Background: the top shell of a robotic lawn mower hides the screws of the sealed lid below and shades the joint between body and nose. Workshop staff pull it off by hand, without tools. 4,000 are needed a year.

Requirements, in mm from the ground under the rear axle, x rearward, z up:
- The lid's top runs through (x, z) −224/182.5, −80/200.6, −8/201.9 and 49/182.4. The body is 242 wide at the rear and 136 to 146 at its waist, between x −199 and −113, and ends at x 63.5. In front of the waist it is 202 to 210 wide, and its front lies at x −249.
- The lid holds six rubber sleeves, bore 4.5 and 6 long, with lower ends at (−226, ±52, 174), (−45, ±74, 195), (22, ±62, 185), and 1 mm of free depth below each.
- A keypad pod, 113.5 by 84.5 with corners of 14, stands up through it, centred on (−147.5, 0).
- The nose rolls ±10° ahead of x −304 in the middle.
- Sun, rain, hose jets; a glossy look.

A glossy shell that lives in the sun suits moulded ASA, with the shine coming from a polished cavity. The wall is 3 mm, and its underside lies 0.3 mm above the lid.

To come off by hand it has no screws. Six posts of 4.9 mm, smooth to their tips, push into the 4.5 mm sleeves. The rubber gives way at a pull and also stops rattling. A bead near each tip, to catch in the free depth below the sleeve, couldn't be stripped from the mould's core without slides: at 5.3 it would stand 0.4 mm over the post's 4.9, or 8%, where stiff ASA bears about 2%, and the pin that cores the post leaves it no room to close in. Even a bead of 5.0 would have to close in on the pin. The sleeves' squeeze of 0.4 on the posts holds the cover instead: 0.2 in a rubber wall of about 2.25 is 9%, which at 3.5 MPa presses with 0.3 MPa on the 92 mm² of each post. With a wet friction of 0.2 that makes over 5 N a post and some 30 N for the six, against the 2 N that the cover's 0.19 kg weighs. Each post is cored from its end, so that it leaves less of a sink mark in the gloss above.

The front runs out in a tongue over the joint and ends at about x −297, some 7 mm behind the rolling nose. The window clears the pod by at least 0.6 mm all round.

The part in CadQuery (millimetres):

```python
"""Cover."""

import math
import cadquery as cq

WALL = 3  # measured upright
ROOF = [(-340, 162.5, 0), (-224, 186, 300), (-80, 204, 200), (-8, 207.5, 100), (49, 185, 20), (103, 192, 0)]
COVER_HALF = [(-300, 0, 100), (-292, 33, 8), (-273, 47, 8), (-264, 96, 8), (-207, 104, 6), (-202, 67, 10), (-114, 72, 12), (-76, 120, 12), (62, 117, 14), (66.5, 45, 300)]
COVER_POSTS = [(x, s * y, seat) for x, y, seat in ((-226, 52, 173), (-45, 74, 194), (22, 62, 184)) for s in (-1, 1)]  # the cover pulls off by hand and bares the lid's screws
POST_D = 4.9


def both(half):
    return [(x, -y, r) for x, y, r in half] + [corner for corner in reversed(half) if corner[1]]


def outline(plane, plan):
    """The plan (x, y, radius) on a plane with its corners rounded."""
    points = [cq.Vector(x, y) for x, y, _ in plan]
    path = cq.Workplane(plane)
    for k, tip in enumerate(points):
        u, v, r = (tip - points[k - 1]).normalized(), (points[(k + 1) % len(plan)] - tip).normalized(), plan[k][2]
        half = u.getAngle(v) / 2
        start = tip - u * (r * math.tan(half))
        path = path.lineTo(start.x, start.y) if k else path.moveTo(start.x, start.y)
        if r:
            middle = tip + (v - u).normalized() * (r * (1 / math.cos(half) - 1))
            end = tip + v * (r * math.tan(half))
            path = path.threePointArc((middle.x, middle.y), (end.x, end.y))
    return path.close()


def under(line, drop=0):
    """All that lies under a line of the side view, lowered by drop."""
    profile = [(x, z - drop, r) for x, z, r in line] + [(line[-1][0], 0, 0), (line[0][0], 0, 0)]
    return outline("XZ", profile).extrude(200, both=True)


r = POST_D / 2
post = (
    cq.Workplane("XZ")
    .polyline([(0, 0), (r - 0.3, 0), (r, 0.6), (r + 0.14, 16), (0, 16)])
    .close()
    .revolve(360, (0, 0), (0, 1))
)  # smooth, so that it leaves the mould; the sleeve's squeeze holds it
hole = cq.Workplane(obj=cq.Solid.makeCone(1 + 9 * math.tan(math.radians(0.5)), 1, 9))
pod = (
    cq.Workplane("XY", origin=(-147.5, 0, 170))
    .rect(113 + 2 * 0.9, 84 + 2 * 0.9)
    .extrude(45)
    .edges("|Z")
    .fillet(14 + 0.9)
)

inside = under(ROOF, WALL)
for at in COVER_POSTS:
    inside = inside.cut(post.translate(at))

cover = outline(cq.Plane.XY(origin=(0, 0, 160)), both(COVER_HALF)).extrude(55)
cover = cover.intersect(under(ROOF)).cut(inside)
for at in COVER_POSTS:
    cover = cover.cut(hole.translate(at))

result = cover.cut(pod)
```
